This flange joins three things: the pump's neck below, the drive housing above, and a steel cylinder that hangs from it in the vacuum. Angles run from the right, with 90° at the rear; all screws are M6 on a 125 mm circle.

Neck: 104 mm bore, 138 mm flange with an O-ring recess out to 111 mm. It has a thread at 270°, clearance holes at 30° and 150° for screws from below, and 11 mm holes at 67° and 113° for screw heads.

Housing: 138 mm foot, spigot 83.94 mm across and 5 mm long, with an 84 x 3 mm O-ring round it. It has clearance holes at 15°, 165°, 195°, 247°, 293° and 345°, threads at 67° and 113°, and a notch 13 mm wide at 270° for the head of the neck's screw.

Cylinder: 72 mm outside, 70 mm bore, with a cone that opens it to 71 mm at its top end. A 70 mm seal is lowered into it through the flange.

Helium inside reaches 27 bar. Quantity: 300 a year.

One side faces high vacuum and the cylinder is brazed in, so I choose 304 stainless steel. It is turned from hollow bar, then drilled and tapped.

The flange is 13 mm thick with a 5 mm spigot that centres it in the neck. Those 18 mm hold, from the top, a 5.3 mm register for the housing, a 2.7 mm lead-in for the seal and a 10 mm socket for the cylinder. Pressure pulls the cylinder with 2.7 × π/4 × 70² = 10.4 kN; over π × 72 × 10 mm² of braze that is 4.6 MPa.

The housing's O-ring lies in a counterbore 92.4 mm across and 2.28 mm deep, which squeezes it by 24%. The housing's spigot is its inner wall. Helium lifts the housing with 18.1 kN, or 2.3 kN for each of eight screws.

Eight holes are tapped and three are clear, following the side each screw comes from. All lie outside both O-rings, so they can go right through.

The model, in CadQuery:

```python
"""Cylinder flange."""

from math import cos, radians, sin
import cadquery as cq

CLEAR = {3: 3.4, 4: 4.5, 5: 5.5, 6: 6.6}
FOOT_RING = (84, 3)
GLAND_DEPTH, GLAND_WIDTH = 0.76, 1.4  # in cords
BRAZE = 0.1
WELD = 0.2
NECK_BORE = 104
FLANGE_D = 138
FLANGE_PCD = 125
FLANGE_T = 13
SPIGOT_H = 5
BORE_1 = 70
TUBE_T = 1
LEAD_IN = 3
REGISTER_D = 84


def circle(pcd, angles):
    return [(pcd / 2 * cos(radians(a)), pcd / 2 * sin(radians(a))) for a in angles]


NECK_UNDER_AT, FOOT_UNDER_AT = circle(FLANGE_PCD, (30, 150)), circle(FLANGE_PCD, (67, 113))
NECK_AT, FOOT_AT, FOOT_BOLT_AT = circle(FLANGE_PCD, [270]), circle(FLANGE_PCD, (15, 165, 195, 345)), circle(FLANGE_PCD, (247, 293))


def gland(ring, width=GLAND_WIDTH):
    """Diameter and depth of the recess for a face seal."""
    return ring[0] + 2 * width * ring[1], GLAND_DEPTH * ring[1]


def cylinder_mouth(d, z, flare):
    """A socket for the tube below, and a cone that leads the seal onto the tube's own."""
    socket_d = d + 2 * TUBE_T + BRAZE
    points = [
        (0, -SPIGOT_H),
        (socket_d / 2, -SPIGOT_H),
        (socket_d / 2, z - LEAD_IN),
        ((d + 0.6) / 2, z - LEAD_IN),
        ((d + 0.6) / 2, z - LEAD_IN + 0.6),
        ((d + flare) / 2, z),
        (0, z),
    ]
    return cq.Workplane("XZ").polyline(points).close().revolve(360, (0, 0), (0, 1))


gland_d, gland_depth = gland(FOOT_RING)

flange = cq.Workplane("XY").circle(FLANGE_D / 2).extrude(FLANGE_T).edges("%CIRCLE").chamfer(0.5)
spigot = cq.Workplane("XY").circle((NECK_BORE - WELD) / 2).extrude(-SPIGOT_H)

result = (
    flange.union(spigot)
    .cut(cylinder_mouth(BORE_1, FLANGE_T - SPIGOT_H, 2))
    .faces(">Z").workplane(origin=(0, 0, 0))
    .circle(REGISTER_D / 2).cutBlind(-(SPIGOT_H + 0.3))
    .faces(">Z").workplane(origin=(0, 0, 0))
    .circle(gland_d / 2).cutBlind(-gland_depth)
    .faces(">Z").workplane(origin=(0, 0, 0))
    .pushPoints(FOOT_AT + FOOT_BOLT_AT + NECK_UNDER_AT).hole(6)
    .faces(">Z").workplane(origin=(0, 0, 0))
    .pushPoints(NECK_AT + FOOT_UNDER_AT).hole(CLEAR[6])
)
```
